- A ring at each end of a servo motor's rotor. It shuts the stack of sheets and magnets, and gives material that can be drilled away to balance the rotor.
- Shaft seat: steel, 22.03 across. The ring must stay tight up to 5000 rpm and about 120 °C.
- At one end a collar on the shaft leaves 6 mm beside the stack.
- Stack: pegs 0.3 high and 1.22 across stand out of the end sheet at radius 14. The magnets' ends lie between radii 16.8 and 19.8.
- The rotor is 40 across and turns in a bore of 41.
- The magnets end 0.25 short of the stack's end; the ring must not short their field.
- 20,000 a year.

Steel here would lead the magnets' field round their ends, so the ring is of brass, which is also quick to turn and to drill.

The bore is 21.97, a shrink fit of 0.06 on the shaft. Brass grows more than steel, by about 9e-6 x 22 x 100 = 0.02 mm when warm, so about 0.04 of grip remains and no key is needed.

The outside is 38, which keeps it 1 mm inside the rotor's surface yet overlaps the magnets' ends by 2.2, so they can't creep out. It fills the 6 mm up to the collar, and that depth is what the balancing drill has to work with.

A recess 31 across and 0.5 deep clears the pegs, so the ring bears on its outer rim alone. Both ends of the rotor take the same ring, turned round. The corners are chamfered by 0.4, which leads the ring onto its seat.

CAD program (build123d, mm):

```python
"""Balance ring."""

from build123d import *

CAST_R = 1
LEAD_IN = 0.4
CORE_SEAT_D, CORE_GRIP = 22, 0.03
BALANCE_D, BALANCE_T, BALANCE_GRIP = 38, 6, 0.06
BALANCE_BORE = CORE_SEAT_D + CORE_GRIP - BALANCE_GRIP
BALANCE_RECESS_D, BALANCE_RECESS = 31, 0.5  # clears the end sheet's pegs


def profile(points, rounded=(), radius=CAST_R):
    """Half a section about the shaft, from (radius, z) points; those whose numbers are listed get the radius."""
    with BuildSketch(Plane.XZ) as sketch:
        with BuildLine():
            Polyline(*points, close=True)
        make_face()
        if rounded:
            fillet([sketch.vertices().sort_by_distance((*points[k], 0))[0] for k in rounded], radius)
    return sketch.sketch


BALANCE_INSIDE = [(BALANCE_RECESS_D / 2, BALANCE_T), (BALANCE_RECESS_D / 2, BALANCE_T - BALANCE_RECESS), (BALANCE_BORE / 2 + LEAD_IN, BALANCE_T - BALANCE_RECESS),
                  (BALANCE_BORE / 2, BALANCE_T - BALANCE_RECESS - LEAD_IN)]

r, bore = BALANCE_D / 2, BALANCE_BORE / 2
with BuildPart() as ring:
    revolve(profile([*BALANCE_INSIDE, (bore, LEAD_IN), (bore + LEAD_IN, 0), (r - LEAD_IN, 0), (r, LEAD_IN), (r, BALANCE_T - LEAD_IN), (r - LEAD_IN, BALANCE_T)]), Axis.Z)

result = ring.part
```
